- What it does: the foot a toy drone stands on, and the cage for its battery.
- Datum: floor level on the centreline; x forward.
- The craft's centre of mass is about 63 mm up; it must not tip on a 15 degree slope.
- Roof: meets it at z = 11, radius 31, with lips 1 mm deep inside radius 29.7. Two 1.4 mm screws from below at (0, ±26); the roof's bosses end at z = 6.
- Cell: 20 x 38 x 8, long side across, top at z = 10.5, put in from below. It lies on a 2 mm foam pad on the door, squeezed to 1.5 mm. Its plug lies beside it at x = -14.6.
- Door: 1 mm thick, 22.4 x 41.4, widened to x = -18.7 over the plug. Two hooks at y = ±9 on that edge; an M2 screw at x = 15.5, opened at every charge. The screw's head sits in a well of the door, 6.2 across and up to z = 2.5; a washer on top, 3.6 x 0.4, keeps the screw in the door.
- Four 3 mm lamps on the diagonals, axes at z = 9.4, flanges at radius 25.6, shining outward.
- 100,000 a year, indoors.

To stand at 15 degrees, the foot needs a radius of 63 x tan 15 = 17 mm. The outside is a sphere cut off by the floor at 24.4 mm, which tips at about 21 degrees and still leaves room for the hatch.

The hatch breaks up the 1 mm sole, so a raised rim runs round it. The door's foam pad presses the cell up against two hoops, and a post stands at each end. The lower mould half rises through the hatch to form the insides of the hoops, so there are no slides.

A tapping screw would wear out its hole with every charge. The door's screw therefore gets a boss for a brass M2 insert, fitted from above. Sunk wells take the two roof screws clear of the floor.

Each lamp has a window in the rim, open upward so that it moulds, and a small saddle beneath it. A key at the front lets the roof fit one way only.

The model, in build123d:

```python
"""Base bowl."""

import functools
import math
from build123d import *

BALL_R = 50
WALL, RIB_T, DRAFT, RIB_DRAFT, PLAY = 0.9, 1.2, 1, 0.6, 0.1
CLEAR_D = 1.6
WELL_D = 3.2
BASE_R, SEAM_Z, SEAM_LAND, BOWL_CENTRE_Z = 31, 11, 0.7, 23
BASE_WALL = 1
BASE_KEY_R = 28.5  # a rib of the bowl stands in a gap of the roof's lip
BASE_SCREW_R, BASE_SCREW_BEARINGS, BASE_SEAT_Z = 26, (90, 270), 5
BAY = (21, 40, 9.5)
POCKET_X, POCKET_W, DOOR_LAP, DOOR_CORNER_R = -18, 24, 0.7, 2
HOOP_Y, HOOP_W, END_POST_W, END_POST_H = 16.2, 2.4, 4, 7
DOOR_SCREW_X, DOOR_EAR_R, DOOR_SEAT_Z, DOOR_WELL_D = 15.5, 4.2, 1.5, 4.2
DOOR_SCREW_D = 2
KEEPER_D, KEEPER_T, INSERT_D, INSERT_L, INSERT_BOSS_D = 3.6, 0.4, 3, 3, 5.6  # its retaining washer, and an M2 heat-set insert
DOOR_TAB_Y, DOOR_TAB_W, DOOR_TAB_L = 9, 3.4, 1.6
LED_D = 3
LED_FLANGE_H = 1
LED_R = 25.6
LED_Z = 9.4


def polar(radius, angle):
    return radius * math.cos(math.radians(angle)), radius * math.sin(math.radians(angle))


def tan(angle):
    return math.tan(math.radians(angle))


BAY_TOP = BASE_WALL + BAY[2]
KEEPER_Z = DOOR_SEAT_Z + BASE_WALL
INSERT_Z = KEEPER_Z + KEEPER_T + 2 * PLAY + BASE_WALL


def peg(d, z0, z1, at=(0, 0), draft=RIB_DRAFT):
    """A round boss or core pin of diameter d at z0, which narrows toward z1."""
    height = abs(z1 - z0)
    plane = Plane((*at, z0), z_dir=(0, 0, z1 - z0))
    return Solid.make_cone(d / 2, d / 2 - height * tan(draft), height, plane) if draft else Solid.make_cylinder(d / 2, height, plane)


def rib(length, width, z0, z1, at=(0, 0), angle=0, draft=RIB_DRAFT):
    """A block of that length and width at z0, which narrows toward z1."""
    less = 2 * abs(z1 - z0) * tan(draft)
    ends = [Plane.XY.offset(z) * Wire.make_rect(length - k, width - k) for z, k in ((z0, 0), (z1, less))]
    return Pos(*at) * Rot(0, 0, angle) * Solid.make_loft(ends, ruled=True)


def slab(x0, x1, y0, y1, z0=-BALL_R, z1=BALL_R):
    return Solid.make_box(x1 - x0, y1 - y0, z1 - z0, Plane((x0, y0, z0)))


def around(shape, angles=(0, 90, 180, 270)):
    return [shape.rotate(Axis.Z, angle) for angle in angles]


def both_sides(shape):
    return [shape, shape.mirror(Plane.XZ)]


DIAGONALS = (45, 135, 225, 315)


def forward(d, x0, x1, z=0.0, draft=0.0):
    return Pos(0, 0, z) * Rot(0, 90, 0) * peg(d, x0, x1, draft=draft)


def bowl_body(inset=0.0):
    radius = math.hypot(BASE_R, BOWL_CENTRE_Z - SEAM_Z + SEAM_LAND)
    return Solid.make_sphere(radius - inset, Plane((0, 0, BOWL_CENTRE_Z), x_dir=(*polar(1, 20), 0), z_dir=(0, 0, 1))) & peg(2 * (BASE_R - inset), inset, SEAM_Z, draft=0)


def lamp_seat(x0, x1, up):
    """The U-shaped seat for a lamp, open upward (1) or downward (-1)."""
    return forward(LED_D + 2 * PLAY, x0, x1, LED_Z) + rib(x1 - x0, LED_D + 2 * PLAY, LED_Z, LED_Z + up * LED_D, ((x0 + x1) / 2, 0), draft=0)


def base_key(grow=0.0):
    return slab(BASE_KEY_R - 2 * grow, BASE_R, -RIB_T / 2 - grow, RIB_T / 2 + grow, 0, SEAM_Z)


def hatch_outline(grow, ear=True):
    """The opening for the battery and its plug, grown all round; with the ear for the door's screw."""
    radius = DOOR_CORNER_R + grow - DOOR_LAP
    with BuildSketch() as outline:
        RectangleRounded(BAY[0] + 2 * grow, BAY[1] + 2 * grow, radius)
        with Locations((POCKET_X - grow, 0)):
            RectangleRounded(-POCKET_X, POCKET_W + 2 * grow, radius, align=(Align.MIN, Align.CENTER))
        if ear:
            SlotCenterPoint((DOOR_SCREW_X / 2, 0), (DOOR_SCREW_X, 0), 2 * (DOOR_EAR_R + grow - DOOR_LAP))
    return outline.sketch


@functools.cache
def make_base_bowl():
    """The sole on which the craft stands, with the battery's cage."""
    within = bowl_body(BASE_WALL / 2)
    screw = (DOOR_SCREW_X, 0)
    with BuildPart() as bowl:
        add(bowl_body())
        add(bowl_body(WALL) & slab(-BASE_R, BASE_R, -BASE_R, BASE_R, BASE_WALL), mode=Mode.SUBTRACT)
        extrude(Pos(0, 0, BASE_WALL / 2) * hatch_outline(DOOR_LAP + PLAY + BASE_WALL), amount=1.5 * BASE_WALL)
        extrude(hatch_outline(DOOR_LAP + PLAY), amount=BASE_WALL, mode=Mode.SUBTRACT)
        extrude(hatch_outline(0, ear=False), amount=2 * BASE_WALL, mode=Mode.SUBTRACT)
        add(both_sides(rib(4 * DOOR_TAB_L, DOOR_TAB_W + 4 * PLAY, BASE_WALL, 3 * BASE_WALL, (POCKET_X, DOOR_TAB_Y), draft=0)), mode=Mode.SUBTRACT)
        # Two hoops and two end posts for the cell, and a post beside its plug
        lean = 2 * BAY[2] * tan(DRAFT)
        hoop = rib(BAY[0] + 2 * RIB_T, HOOP_W, 2 * BASE_WALL, BAY_TOP + RIB_T, (0, HOOP_Y), draft=DRAFT) - rib(BAY[0], 2 * HOOP_W + lean, 2 * BASE_WALL, BAY_TOP, (0, HOOP_Y), draft=DRAFT)
        add(both_sides(hoop))
        add(both_sides(rib(END_POST_W, BASE_WALL + PLAY, 2 * BASE_WALL, END_POST_H, (0, BAY[1] / 2 + (BASE_WALL + PLAY) / 2))))
        add(rib(BASE_WALL + PLAY, END_POST_W, 2 * BASE_WALL, END_POST_H, (POCKET_X - (BASE_WALL + PLAY) / 2, 0)))
        # Boss for the insert, which goes in from above, over recesses for the door's well and the screw's washer
        add(peg(DOOR_WELL_D + 4 * BASE_WALL + 2 * PLAY, 2 * BASE_WALL, KEEPER_Z + BASE_WALL, screw, 0))
        add(peg(INSERT_BOSS_D, KEEPER_Z + BASE_WALL, INSERT_Z + INSERT_L, screw))
        add([peg(DOOR_WELL_D + 2 * BASE_WALL + 2 * PLAY, 0, KEEPER_Z, screw, 0), peg(KEEPER_D + 4 * PLAY, 0, INSERT_Z - BASE_WALL, screw, 0)], mode=Mode.SUBTRACT)
        add([peg(DOOR_SCREW_D + 2 * PLAY, 0, INSERT_Z, screw, 0), peg(INSERT_D, INSERT_Z, INSERT_Z + INSERT_L, screw, 0)], mode=Mode.SUBTRACT)
        # The key for the roof, and a window in the rim for each lamp
        add(base_key() & within)
        add(around(lamp_seat(LED_R, BASE_R + 1, 1), DIAGONALS), mode=Mode.SUBTRACT)
        # Wells for the screws, and a saddle under each lamp
        add([well & within for well in around(peg(WELL_D + 2 * BASE_WALL, 0, BASE_SEAT_Z + BASE_WALL, (BASE_SCREW_R, 0), DRAFT), BASE_SCREW_BEARINGS)])
        add(around(peg(WELL_D, 0, BASE_SEAT_Z, (BASE_SCREW_R, 0), DRAFT), BASE_SCREW_BEARINGS), mode=Mode.SUBTRACT)
        add(around(peg(CLEAR_D, 0, SEAM_Z, (BASE_SCREW_R, 0), 0), BASE_SCREW_BEARINGS), mode=Mode.SUBTRACT)
        add([saddle & within for saddle in around(rib(BASE_WALL + PLAY, LED_D - 1, 0, LED_Z - LED_D / 2, (LED_R + LED_FLANGE_H + BASE_WALL / 2, 0)), DIAGONALS)])
    return bowl.part


result = make_base_bowl()
```
